This is the visible top edge of a robot vacuum's sprung front bumper, and it must also stop the bumper at the end of its travel. Positions are from the machine's centre, y forward, with heights from the floor. The cap is welded to a shell whose top is at 66 mm; a tongue there stands 3 mm high with an outer radius of 164.2. Outside the tongue, the cap's foot stands on a dark band glued into the shell, also topped at 66, with an outer radius of 165.8; only behind y = 11 does it stand on the shell itself, at the same radius. Behind the shell is the fixed nose, a wall of radius 156.8 about y = −3, topped at 77.4. A glass plate, 150.2 mm in radius, has its top at 77. The bumper moves 4 mm back and 3 to each side. The fixed flanks start on slanted lines from (±151, −7.6) to (±165, −12.5). A 3.7 kg machine hits walls at 0.29 m/s. The flanks are white. Make 200,000 a year.

The collision sets the material. It brings 0.16 J, of which the soft springs, at a few newtons, take about 0.01 J in the 4 mm of travel. The stop gets the rest: if the parts there give 0.5 mm, 0.15 J is 300 N on average and about 600 N at the peak. I choose white PC-ABS for its toughness, moulded in a polished cavity and parted at the foot.

The section is an arch with a roof 2.1 mm thick, topped at 80.5 mm. Its foot fits round the shell's tongue with 0.1 mm to spare. Inward it ends in a lip with its underside at 77.5, which is 0.1 above the nose and 0.5 above the glass. The lip covers the gap and can slide back over both.

Nine ribs, 1.4 mm thick and 10 degrees apart, take the blow. Their ends lie on an arc centred 4 mm ahead of the nose's own centre, so at full travel they land together. On a roof this thin they may leave faint sink marks.

The ends follow the flanks' slant 7.5 mm ahead, which leaves 3.5 after the travel.

The part in CadQuery (millimetres):

```python
"""Bumper cap."""

import math
import cadquery as cq

DRAFT = 0.6
BUMPER_R = 167
PLATE_R = 151
PLATE_Z = 77
CAP_Z = 80.5
SPLIT_Y, SPLIT_SLOPE, END_GAP = -7.6, 0.35, 7  # the slanted gap between flank and bumper
NOSE = (0, -3)
NOSE_R = 157.6
BUMPER_Z = 18
BAND_Z = (26, 66)
TRAVEL = 4
STOP_ANGLES = range(-40, 41, 10)
LIP_Z = PLATE_Z + 0.5


def outline(points):
    """A polygon. A third number in a point is that corner's radius."""
    corners = [p[:2] for p in points]
    sketch = cq.Sketch().polygon([*corners, corners[0]])
    for x, y, *own in points:
        if own:
            sketch = sketch.reset().vertices(cq.selectors.NearestToPointSelector((x, y, 0))).fillet(own[0])
    return sketch.reset()


def turned(profile):
    """A profile of (radius, z) revolved about an upright axis."""
    solid = cq.Workplane("XZ").placeSketch(outline(profile)).revolve(360, (0, 0, 0), (0, 1, 0))
    return solid.rotate((0, 0, 0), (0, 0, 1), -90)


def rear_side(ahead=0):
    """All that lies behind the bumper's gap."""
    edge = [(x, SPLIT_Y + ahead - SPLIT_SLOPE * (x - PLATE_R)) for x in (140, 180)]
    return [*edge, (180, -180), (-180, -180), *[(-x, y) for x, y in edge[::-1]]]


def bumper_r(z):
    """The bumper's outer face leans in by a degree."""
    return BUMPER_R - 0.4 - (z - BUMPER_Z) * math.tan(math.radians(1))


foot, lip = BAND_Z[1], LIP_Z
cap = turned([
    (164.3, foot), (bumper_r(foot), foot), (bumper_r(foot + 3) - 0.05, foot + 3.5, 12),
    (163.4, CAP_Z, 2.8), (157.5, CAP_Z, 3), (PLATE_R + 0.5, lip + 1), (PLATE_R + 0.5, lip),
    (155, lip), (158, CAP_Z - 2.1), (161.5, CAP_Z - 2.1, 1), (163.1, foot + 3.05), (164.25, foot + 3.05),
])
cap = cap.cut(
    cq.Workplane("XY", origin=(0, 0, foot - 1))
    .polyline(rear_side(END_GAP + 0.5))
    .close()
    .extrude(CAP_Z - foot + 2, taper=-DRAFT)
)

# ribs that land squarely on the housing's nose at the end of the travel
within = turned([(0, foot), (163.6, foot), (162.2, CAP_Z - 2), (0, CAP_Z - 2)])
rib_start, rib_end = NOSE_R - 0.72, 170
rib = (
    cq.Workplane("XY", origin=(0, 0, CAP_Z - 1.5))
    .center(0, (rib_start + rib_end) / 2)
    .rect(1.4, rib_end - rib_start)
    .extrude(foot + 5 - (CAP_Z - 1.5), taper=DRAFT)
)
for angle in STOP_ANGLES:
    placed = rib.rotate((0, 0, 0), (0, 0, 1), angle).translate((0, NOSE[1] + TRAVEL, 0))
    cap = cap.union(placed.intersect(within))

result = cap
```
